Upright for the welded frame of a kiosk cabinet, used at three of its corners. The fourth carries the front door's hinges and is a separate job.

Heights are from the lower end of the cabinet side's flat, which is 1,730 mm high between two rounded corners.

- 40 mm square rails meet it, centred at 9, 380 and 1,710 mm. They are welded on.
- The side skin lies against its outer face.
- At the front corner, a liner is fixed to its inner face by 4.2 mm tapping screws at 540, 1,090 and 1,640 mm, and a switch box by two more at 699 and 781 mm, all on the face's centreline.
- The front door's foam gasket is glued to the front face of that same post, and the door's lock cam bears on its back face at 920 mm with about 42 N.
- At the rear corner on the same side, three 4 mm hinge plates for the rear door are welded to the inner face, centred at 305, 865 and 1,425 mm. The door weighs about 12 kg and pulls on the top plate with about 50 N.
- Axial load up to 1.8 kN when the cabinet rocks on two casters.
- Dry indoor air.
- 600 a year.

Rails of 40 mm meet this upright, so a 40 x 40 mm box tube gives flush faces for welding and a flat back for the skin. Its length is the whole flat, 1,730 mm, and it stops where the corners begin to curve.

A 1.2 mm wall is enough. The section is about 183 mm², so 1.8 kN gives 10 MPa. Buckling over the full length, ignoring the rails, would take π² x 210,000 x 45,300 / 1,730² = 31 kN. The doors add little: 50 N in the middle of the 1,330 mm between the upper two rails gives 50 x 1,330 / 4 / 2,265 = 7 MPa in bending.

Five 3.2 mm pilot holes go through one wall only, for the liner and the switch box. All three posts get the same holes, although only the front one takes screws, so there is one drawing and one drilling set-up.

S235 tube is sawn, drilled and welded, then powder coated with the frame.

The part in FreeCAD (millimetres):

```python
"""Post, drawn about its middle: z = 0 is 865 mm above its lower end, and the drilled face is towards -x.
The holes take the screws of liner and switch box; the rear posts leave them empty."""

import FreeCAD as App
import Part
from FreeCAD import Vector

X = Vector(1, 0, 0)
PILOT = {3.5: 2.7, 4.2: 3.2}  # pilot holes for tapping screws


def both(v):
    return -v, v


def grid(us, vs):
    return [(u, v) for u in us for v in vs]


def row(count, pitch, middle=0):
    return [middle + (k - (count - 1) / 2) * pitch for k in range(count)]


BOTTOM = 100
TOP = 1950
CORNER = 60
HEIGHT = TOP - BOTTOM
MID = (TOP + BOTTOM) / 2
TUBE = 40
TUBE_WALL = 1.2
POST_L = HEIGHT - 2 * CORNER
LINER_SCREW_ZS = row(3, 550, 1250)
STOP_AT = (79, 900)
STOP_EARS = both(41)


def holes(points, d, start, end):
    """Cylinders along x, at points given as (y, z)."""
    return [Part.makeCylinder(d / 2, end - start, Vector(start, y, z), X) for y, z in points]


def rounded_bar(w, h, length, radius):
    """A bar along z, centred on the origin, with its long edges rounded."""
    bar = Part.makeBox(w, h, length, Vector(-w / 2, -h / 2, -length / 2))
    long_edges = [e for e in bar.Edges if abs(e.CenterOfMass.z) < 1]
    return bar.makeFillet(radius, long_edges)


def box_tube(length, w=TUBE, h=TUBE, wall=TUBE_WALL):
    outside = rounded_bar(w, h, length, 2 * wall)
    inside = rounded_bar(w - 2 * wall, h - 2 * wall, length, wall)
    return outside.cut(inside)


LINER_PILOTS, STOP_PILOTS = grid([0], [z - MID for z in LINER_SCREW_ZS]), grid([0], [STOP_AT[1] + z - MID for z in STOP_EARS])

post = box_tube(POST_L)
post = post.cut(holes(LINER_PILOTS + STOP_PILOTS, PILOT[4.2], -TUBE, 0))

result = post
Part.show(result)
```
